When a dispenser is primed, its eight nozzles squirt into a trough on the deck. Staff lift it out by hand to clean it, with its hose on.

Datum: x forward from the machine's rear edge, y from the nozzles' line, h from the deck.

- The nozzles stand at x 193 to 263, tips at h 47 or more.
- A plate carrier passes over at h 28.
- Spill grooves begin at y ±22. The deck ends at x 300.
- Two 4 mm pins, 4 high, stand at x 182 and 272.
- Behind is a wall at x 150.5, with a lip that reaches forward to x 160, underside at h 25.8. Use it to hold the rear end down.
- The drain is a bought hose tail at the front, thread M10 x 1 and 22 long, bore 4, with a 10 x 1.5 O-ring.

It meets reagents and a 121 °C autoclave. 500 a year.

Reagents and autoclave point to polypropylene, in white so that residue shows. It is milled from solid. The tail's thread needs a front wall 22 mm thick, which would sink and warp in a moulding, and the thread would need a side action.

The block is 137 x 36 x 24. That stays 4 mm below the carrier and between the grooves. The pocket runs from x 159 to 268, so the outer nozzles have at least 5 mm to its ends. It is 24 wide and 16 deep, about 40 ml.

Under the 8 mm floor are a round hole for the front pin and a long slot for the rear one. The trough goes in tilted, slides back until its end is 7 mm under the lip, and drops onto the front pin. The tail then can't lever it up.

Shallow hollows in both sides, near the front, give the fingers a grip.

The drain is at h 12, which leaves 2.5 mm between its thread and the front pin's hole. About 2 mm of liquid therefore stays and is tipped out.

CAD program (CadQuery, mm):

```python
"""Trough."""

import cadquery as cq

PITCH = {3: 0.5, 4: 0.7, 5: 0.8, 8: 1.25, 10: 1}
SEAL_SQUEEZE = 0.2
TROUGH_X, TROUGH_W, TROUGH_H, TROUGH_WALL, TROUGH_FLOOR, DRAIN_H = (153, 290), 36, 24, 6, 8, 12  # its rear end lies under the lip of the wall behind
TROUGH_PINS, TROUGH_PIN_HOLE, TROUGH_GRIP = (182, 272), (4.3, 4.5, 12), (262, 12, 2.5)
DRAIN_L, DRAIN_SEAL = 22, (10, 1.5)  # the front wall, as thick as the tail's thread is long, and the O-ring under the tail


def half(size):
    return (-size / 2, size / 2)


def tapped(place, d, depth, spare=3):
    """A thread of a given depth, drilled some pitches deeper."""
    thread = place.circle(d / 2).extrude(-depth)
    drilled = place.circle((d - PITCH[d]) / 2).extrude(-(depth + spare * PITCH[d]))
    return thread.union(drilled)


(x0, x1), (grip_x, grip_r, grip) = TROUGH_X, TROUGH_GRIP
trough = (
    cq.Workplane("XY", origin=((x0 + x1) / 2, 0, 0))
    .rect(x1 - x0, TROUGH_W)
    .extrude(TROUGH_H)
    .edges("|Z")
    .fillet(3)
)
grips = (  # finger grips
    cq.Workplane("XY")
    .pushPoints([(grip_x, y) for y in half(TROUGH_W + 2 * (grip_r - grip))])
    .circle(grip_r)
    .extrude(TROUGH_H)
)
pocket_l = x1 - x0 - TROUGH_WALL - DRAIN_L
pocket = (
    cq.Workplane("XY", origin=(x0 + TROUGH_WALL + pocket_l / 2, 0, TROUGH_FLOOR))
    .rect(pocket_l, TROUGH_W - 2 * TROUGH_WALL)
    .extrude(TROUGH_H)
    .edges("|Z")
    .fillet(5.5)
)
trough = trough.cut(grips).cut(pocket)

# a hole for the deck's front pin, and a slot in which it slides under the lip
pin_slot = (
    cq.Workplane("XY", origin=(TROUGH_PINS[0] + 1 - TROUGH_PIN_HOLE[2] / 2, 0, 0))
    .slot2D(TROUGH_PIN_HOLE[2] + TROUGH_PIN_HOLE[0], TROUGH_PIN_HOLE[0])
    .extrude(TROUGH_PIN_HOLE[1])
)
pin_hole = (
    cq.Workplane("XY", origin=(TROUGH_PINS[1], 0, 0))
    .circle(TROUGH_PIN_HOLE[0] / 2)
    .extrude(TROUGH_PIN_HOLE[1])
)
trough = trough.cut(pin_slot).cut(pin_hole)

drain = cq.Workplane("YZ", origin=(x1, 0, DRAIN_H))  # M10 x 1 for the hose tail
seal = drain.circle(DRAIN_SEAL[0] / 2 + DRAIN_SEAL[1]).extrude(-(1 - SEAL_SQUEEZE) * DRAIN_SEAL[1])
trough = trough.cut(tapped(drain, 10, DRAIN_L + 2, spare=2)).cut(seal)

result = trough
```
